This cover closes the outer side of a toy gearbox at z = 20.8 and carries two 7 mm output shafts at (±48, 0), out to the case's face at z = 23.9, where the case, which is split at y = 0, has 9.7 mm seats; the datum is midway between the outputs, x along the box, y up, z outward. It also steadies six 1.5 mm gear pins that end at z = 21.8 on (±8.52, -1.20), (±20.40, -2.87) and (±32.39, -3.49), each pushed along y with up to 15 N, and a 2 mm shaft at (0, 0.30), and it fits on 2.04 mm pegs of the gear frame at (±13.3, -9.3), (±26.7, 3.3) and (±59.2, -8.4). The outputs load their bearings with about 20 N, the case leaves x = ±62.3 and y = -11.6 to 5.5, less a socket of 3.7 mm radius at (0, -6.8) that runs down to the floor, and 100,000 covers are needed a year.

Fifteen holes have to find their pins, pegs and shafts at once on a part 124 mm long, so shrinkage is the main problem. I mould it in ABS as a flat plate of 1.2 mm.

Of the pegs, only the one at (13.3, -9.3) stands in a round hole. The other peg holes and all the gear pins' holes are 0.4 mm longer along x. The farthest peg is 72.5 mm away, where a scatter of 0.2% makes 0.15 mm, inside the 0.18 mm free on each side. The teeth push the pins along y, across the slots, so they are still held. Lead-ins of 0.3 mm help the pins in.

Two bushes, 9.6 mm outside and 7.15 mm inside, stand out to the case's face. They carry the shafts over 2.5 mm, between a lead-in of 0.3 mm and the 0.3 mm chamfer on the shafts' ends, and sit in the case's seats, which take the load from the thin plate. Two round ones could bind there: over the 96 mm between them a scatter of 0.2% makes 0.19 mm, and with 0.05 mm free on each side the pair would allow only 0.1 mm. So the outside of the bush at (-48, 0) is the overlap of two 9.6 mm circles whose centres lie 0.3 mm apart along x. It is 9.3 mm wide, which leaves it 0.2 mm free each way along x and the pair 0.25 mm, and along y it fits its seat like the other. Its load along x the plate passes on to the other bush. A notch in the lower edge clears the socket.

CAD program (FreeCAD, mm):

```python
"""Gear cover."""

import math
import FreeCAD as App
import Part
from FreeCAD import Vector

PITCH = 8
GAP = 0.1  # outer faces stand inside the grid
OUTPUT_X = 6 * PITCH
RISE = 1.2
CASE_STUDS = 16, 6
CASE_Y = CASE_STUDS[1] * PITCH / 2 - GAP
SOCKET_WALL = 0.95
CATCH_R = 2.75
MODULE = 0.5
PINION_TEETH = 10
TRANSFER_TEETH = 24
OUTPUT_TEETH = 40
SHIFT = 0.3
CENTRE_RISE = 0.3
TRANSFER_DIPS = (10, 8)
SHEET = 1.2
CHAMFER = 0.3
COVER_Z = 20.8  # the cover's inner face
FRAME_X = 62
FRAME_FOOT = -11.45
FRAME_TOP = 5.35
PEG_D = 2
SLOT_PLAY = 0.4  # the first post's peg stands in a round hole; the holes of the other pegs and of the gear pins are oblong, for the scatter of shrinkage
FRAME_POSTS = [(i * x, y) for i in (1, -1) for x, y in ((13.3, -9.3), (26.7, 3.3), (59.2, -8.4))]
GEAR_PIN_D = 1.5
GEAR_PIN_SLIP = 0.05
GEAR_PLAY = 0.1
SHAFT_D = 2
JOURNAL_R = 3.5
JOURNAL_PLAY = 0.075
BUSH_R = 4.8
BUSH_RELIEF = 0.3  # the bush toward -x is that much narrower along x, for the scatter of shrinkage between the case's seats

UP = Vector(0, 0, 1)


def bore(d, low, high, angle=360):
    return Part.makeCylinder(d / 2, high - low, Vector(0, 0, low), UP, angle)


def pilot(d, mouth, floor, angle=360):
    """A hole up along z with a lead-in at its mouth."""
    lead_in = Part.makeCone(d / 2 + CHAMFER, d / 2, CHAMFER, Vector(0, 0, mouth), UP, angle)
    return bore(d, mouth, floor, angle).fuse(lead_in).removeSplitter()


def oblong(d, mouth, lead_in=False):
    """A hole of width d that is longer along x, up through one of the gearbox's walls."""
    r, x = d / 2, SLOT_PLAY / 2
    end = (pilot if lead_in else bore)(d, mouth, mouth + SHEET, 180)
    parts = [end.rotated(Vector(0, 0, 0), UP, -90 * side).translated(Vector(side * x, 0, 0)) for side in (1, -1)]
    hole = Part.makeBox(SLOT_PLAY, d, SHEET, Vector(-x, -r, mouth))
    if lead_in:
        corners = [
            Vector(-x, -r - CHAMFER, mouth),
            Vector(-x, r + CHAMFER, mouth),
            Vector(-x, r, mouth + CHAMFER),
            Vector(-x, -r, mouth + CHAMFER),
        ]
        wedge = Part.Face(Part.makePolygon(corners + corners[:1])).extrude(Vector(SLOT_PLAY, 0, 0))
        hole = hole.fuse(wedge).removeSplitter()
    return hole.multiFuse(parts).removeSplitter()


def apart(a, b):
    """The centre distance of gears with a and b teeth; pinions are shifted."""
    return MODULE * ((a + b) / 2 + SHIFT * (PINION_TEETH in (a, b)))


def beyond(centre, distance, angle):
    angle = math.radians(angle)
    return centre + Vector(distance * math.cos(angle), distance * math.sin(angle), 0)


def between(a, from_a, b, from_b):
    """The point at these distances from a and b that lies to the right of the way from a to b."""
    way = b - a
    corner = math.acos((from_a**2 + way.Length**2 - from_b**2) / (2 * from_a * way.Length))
    return beyond(a, from_a, math.degrees(math.atan2(way.y, way.x) - corner))


def transfer_centres():
    """Of the three transfer gears toward +x; those toward -x are their mirror image."""
    first = beyond(CENTRE_AT, apart(PINION_TEETH, TRANSFER_TEETH), -TRANSFER_DIPS[0])
    second = beyond(first, apart(TRANSFER_TEETH, TRANSFER_TEETH), -TRANSFER_DIPS[1])
    return first, second, between(second, apart(TRANSFER_TEETH, TRANSFER_TEETH), Vector(OUTPUT_X, 0, 0), apart(TRANSFER_TEETH, OUTPUT_TEETH))


CENTRE_AT = Vector(0, CENTRE_RISE, 0)
TRANSFERS_AT = [Vector(way * centre.x, centre.y, 0) for way in (1, -1) for centre in transfer_centres()]
OUTPUTS_AT = [(-OUTPUT_X, 0), (OUTPUT_X, 0)]


def frame_outline():
    """The plate's outline, which the gear frame shares: a strip, notched for the case's socket."""
    notch = CATCH_R + SOCKET_WALL + 0.15
    notch_y = RISE - PITCH
    cut = 0.8
    half = [
        (notch, notch_y),
        (notch, FRAME_FOOT + cut),
        (notch + cut, FRAME_FOOT),
        (FRAME_X - cut, FRAME_FOOT),
        (FRAME_X, FRAME_FOOT + cut),
        (FRAME_X, FRAME_TOP),
    ]
    points = half + [(-x, y) for x, y in reversed(half)]
    strip = Part.makePolygon([Vector(x, y, 0) for x, y in points])
    arc = Part.Arc(Vector(-notch, notch_y, 0), Vector(0, notch_y + notch, 0), Vector(notch, notch_y, 0))
    return Part.Face(Part.Wire(strip.Edges + [arc.toShape()]))


def narrow_bush(low, high):
    """The bush toward -x is the overlap of two circles."""
    x = BUSH_R - BUSH_RELIEF / 2
    y = math.sqrt(BUSH_R**2 - (BUSH_RELIEF / 2) ** 2)
    top, bottom = Vector(-OUTPUT_X, y, low), Vector(-OUTPUT_X, -y, low)
    right = Part.Arc(bottom, Vector(-OUTPUT_X + x, 0, low), top)
    left = Part.Arc(top, Vector(-OUTPUT_X - x, 0, low), bottom)
    return Part.Face(Part.Wire([right.toShape(), left.toShape()])).extrude(Vector(0, 0, high - low))


def make_gear_cover():
    """It takes the pins' outer ends, which the teeth load along y. Its two bushes carry the outputs, and lie between the case's halves."""
    face, r = COVER_Z + SHEET, JOURNAL_R + JOURNAL_PLAY
    plate = frame_outline().translated(Vector(0, 0, COVER_Z)).extrude(Vector(0, 0, SHEET))
    bush = Part.makeCylinder(BUSH_R, CASE_Y - face, Vector(OUTPUT_X, 0, face))
    piece = plate.multiFuse([narrow_bush(face, CASE_Y), bush]).removeSplitter()

    holes = []
    for x, y in OUTPUTS_AT:
        journal = bore(2 * r, COVER_Z, CASE_Y)
        lead_in = Part.makeCone(r + CHAMFER / 2, r, CHAMFER, Vector(0, 0, COVER_Z))
        holes.append(journal.fuse(lead_in).removeSplitter().translated(Vector(x, y, 0)))
    for centre in TRANSFERS_AT:
        holes.append(oblong(GEAR_PIN_D + GEAR_PIN_SLIP, COVER_Z, lead_in=True).translated(centre))
    holes.append(pilot(SHAFT_D + GEAR_PLAY, COVER_Z, face).translated(CENTRE_AT))
    holes.append(bore(PEG_D, COVER_Z, face).translated(Vector(*FRAME_POSTS[0], 0)))
    for x, y in FRAME_POSTS[1:]:
        holes.append(oblong(PEG_D, COVER_Z).translated(Vector(x, y, 0)))
    return piece.cut(holes).removeSplitter()


result = make_gear_cover()
Part.show(result)
```
